Three parts of a cart's steering meet at one joint, and we need the pivot that connects them.

Datum: the top face of the steering arm, which is 4 mm thick with an 8 mm eye. Under the arm, with a 0.4 mm gap, runs a 3 mm drag link with an 8 mm eye of its own. Above it, square to the pivot and 8 mm up, passes an M6 track rod. The rod is held in the pivot by a nut on each side, 11.5 mm across the corners, so that the fitter can set the toe.

Arm and link swing on the pivot, by 30 degrees and more each way; the rod must not wobble in it. Rod and link each pull with up to 540 N, when a wheel is struck near full lock. The joint is exposed to water and grit, and has to come apart without special tools. Quantity: one.

It is a round part with one cross hole, so it is turned from 11SMnPb30 bar, which cuts cleanly, and zinc plated.

The head is 14 mm across and 15 mm high and rests on the arm. A 6.2 mm hole, 8 mm up, passes the track rod. Nuts would rock on a round surface, so both sides are spot-faced, 11 mm apart, with a 12 mm cutter that clears the nuts' corners.

The pivot below is 7.95 mm thick and runs through arm, gap and link, 7.4 mm in all. After another 0.4 mm of play comes a groove for an E-clip, 6 mm in diameter and 0.75 mm wide. The clip comes off with a screwdriver.

The rod's pull bends the pivot where it leaves the head: 540 N x 8 mm / 49 mm³ = 88 MPa. Drawn 11SMnPb30 bar yields at about 400 MPa, so it holds. The groove lies beyond the link and carries no side load.

The part in build123d (millimetres):

```python
"""Right swivel post."""

from build123d import *

LEAD_IN = 0.5
RUN_PLAY = 0.05
END_PLAY = 0.4
ARM_T = 4
ARM_Z = 112
POST_D = 14
POST_H = 15
PIVOT_D = 8
ROD_Z = 124
ROD_HOLE = 6.2
POST_FLATS, SPOT_FACE_D = 11, 12  # flat seats for the track rod's nuts
CLIP_GROOVE = 6
CLIP_SLOT = 0.75
CLIP_TAIL = 2
LINK_T = 3
SIDES = (-1, 1)


def turned(*corners):
    """Half section, as (radius, z), of a piece that is turned about z."""
    with BuildSketch(Plane.XZ, mode=Mode.PRIVATE) as half:
        with BuildLine():
            Polyline(*corners, close=True)
        make_face()
    return half.sketch


def holes(plane, centres, diameter):
    with BuildSketch(plane, mode=Mode.PRIVATE) as circles:
        with Locations(*centres):
            Circle(diameter / 2)
    return circles.sketch


def pivot_corners(grip):
    """Half section of a pivot that hangs from z = 0, through a grip, to its E-clip."""
    r, groove = (PIVOT_D - RUN_PLAY) / 2, -grip - END_PLAY
    end = groove - CLIP_SLOT - CLIP_TAIL
    return [(0, end), (r - LEAD_IN, end), (r, end + LEAD_IN), (r, groove - CLIP_SLOT), (CLIP_GROOVE / 2, groove - CLIP_SLOT), (CLIP_GROOVE / 2, groove), (r, groove), (r, 0)]


grip = ARM_T + END_PLAY + LINK_T

r, rod = POST_D / 2, [(0, ROD_Z - ARM_Z - ARM_T)]
with BuildPart() as part:
    revolve(turned(*pivot_corners(grip), (r, 0), (r, POST_H - LEAD_IN), (r - LEAD_IN, POST_H), (0, POST_H)), axis=Axis.Z)
    extrude(holes(Plane.XZ, rod, ROD_HOLE), amount=POST_D, both=True, mode=Mode.SUBTRACT)
    for s in SIDES:
        extrude(holes(Plane.XZ.offset(s * POST_FLATS / 2), rod, SPOT_FACE_D), amount=s * r, mode=Mode.SUBTRACT)

result = part.part
```
